At the top of a pole-mounted fuse, a bent 8 mm steel rod forms two hooks for a loadbreak tool. This part carries the rod, and also stops the fuse tube when it is slammed shut.

Datum: the M8 fixing bolt's axis, on the forged palm's top face; x runs toward the insulator, z up.
- The palm is 7.5 mm thick, and this part bolts to its underside. The palm has 5.3 mm locating holes at x = -9.5, y = ±7.5.
- The rod's straight middle lies across the unit at x = -66, z = -65, and is welded on.
- The tool pulls down with 120 N, as far out as x = -132.
- The tube's stop pad, 8 × 6 mm, strikes at x = -74, z = -65, with 235 N toward the insulator.
- The rod is straight there over 28 mm, before it bends forward into the hooks.
- Outdoors for thirty years; no adjustment at assembly.

The tool's pull governs. At the first bend the lever is 110 mm, so 13.2 Nm on a 30 × 4 mm section gives 165 MPa. Beside the locating pegs the lever is 122 mm. Counting the pegs' circles as missing leaves 20 mm of width and gives about 280 MPa. That is still below the 355 MPa yield of S355, where mild steel at 235 would bend.

The strip runs flat under the palm, slopes forward and down, and ends in an upright leg. The leg's front face, at x = -74, meets the stop pad, and the rod is welded to its back at x = -70. At 30 mm wide, the strip backs the whole straight length of the rod for the weld.

It is stamped, with 8 mm inside bend radii. Two half-sheared pegs, 5 mm across and 2 high, enter the palm's holes and square the hooks to the tube. Hot-dip zinc follows the welding, so that the weld is covered too.

The part in OpenSCAD (millimetres):

```openscad
// Hook bracket.

$fn = 96;

BOLT_HOLE = 9;
PEGS = [[-9.5, -7.5], [-9.5, 7.5]];
PEG_D = 5;
PALM_T = 7.5;
BAR_T = 4;
HOOK_BRACKET_R = 8;
HOOK_BRACKET_W = 30;
HOOK_X = -72;
HOOK_Z = -65;
HOOK_D = 8;
HOOK_BRACKET_PATH = [
    [11.5, -PALM_T - BAR_T / 2],
    [-22, -PALM_T - BAR_T / 2],
    [HOOK_X, -40.5],
    [HOOK_X, HOOK_Z - HOOK_D / 2]
];
eps = 0.01;

function heading(from, to) = atan2(to[1] - from[1], to[0] - from[0]);
function left(a) = [-sin(a), cos(a)];

// The points of one bend, moved to the left of the middle line by shift.
function bend(before, p, after, radius, shift) =
    let (
        a = heading(before, p),
        turn = (heading(p, after) - a + 540) % 360 - 180,
        s = sign(turn),
        centre = p + s * radius / cos(turn / 2) * left(a + turn / 2),
        steps = ceil($fn * abs(turn) / 360)
    )
    [for (i = [0 : steps]) centre - (s * radius - shift) * left(a + turn * i / steps)];

// The whole path with rounded bends, moved to the left by shift.
function side(path, radius, shift) =
    let (n = len(path) - 1)
    concat(
        [path[0] + shift * left(heading(path[0], path[1]))],
        [for (i = [1 : n - 1]) each bend(path[i - 1], path[i], path[i + 1], radius, shift)],
        [path[n] + shift * left(heading(path[n - 1], path[n]))]
    );

// The edge view of a strip that is bent along its middle line.
module band(path, thickness, radius) {
    right_side = side(path, radius + thickness / 2, -thickness / 2);
    left_side = side(path, radius + thickness / 2, thickness / 2);
    polygon(concat(right_side, [for (i = [len(left_side) - 1 : -1 : 0]) left_side[i]]));
}

// What rounding takes off the two corners at an end of the strip.
module end_corners(end, angle, thickness, width, corner) {
    translate([end[0], 0, end[1]])
        rotate([0, -angle, 0])
            for (m = [0, 1])
                mirror([0, m, 0])
                    translate([-corner, width / 2 - corner, 0])
                        linear_extrude(thickness + 2 * eps, center = true)
                            difference() {
                                square(corner + eps);
                                circle(corner);
                            }
}

// A bent strip whose four corners are rounded.
module bent_strip(path, thickness, radius, width, corner) {
    n = len(path) - 1;
    difference() {
        rotate([90, 0, 0])
            linear_extrude(width, center = true)
                band(path, thickness, radius);
        end_corners(path[0], heading(path[1], path[0]), thickness, width, corner);
        end_corners(path[n], heading(path[n - 1], path[n]), thickness, width, corner);
    }
}

// The pair of locating pegs, from z upward.
module pegs(z, height, diameter = PEG_D) {
    for (p = PEGS)
        translate([p[0], p[1], z])
            cylinder(h = height, d = diameter);
}

difference() {
    union() {
        bent_strip(HOOK_BRACKET_PATH, BAR_T, HOOK_BRACKET_R, HOOK_BRACKET_W, BAR_T);
        pegs(-PALM_T - eps, BAR_T / 2 + eps);
    }
    translate([0, 0, -PALM_T - BAR_T - 1])
        cylinder(h = BAR_T + 2, d = BOLT_HOLE);
    pegs(-PALM_T - BAR_T - eps, BAR_T / 2 + eps);  // half-sheared
}
```
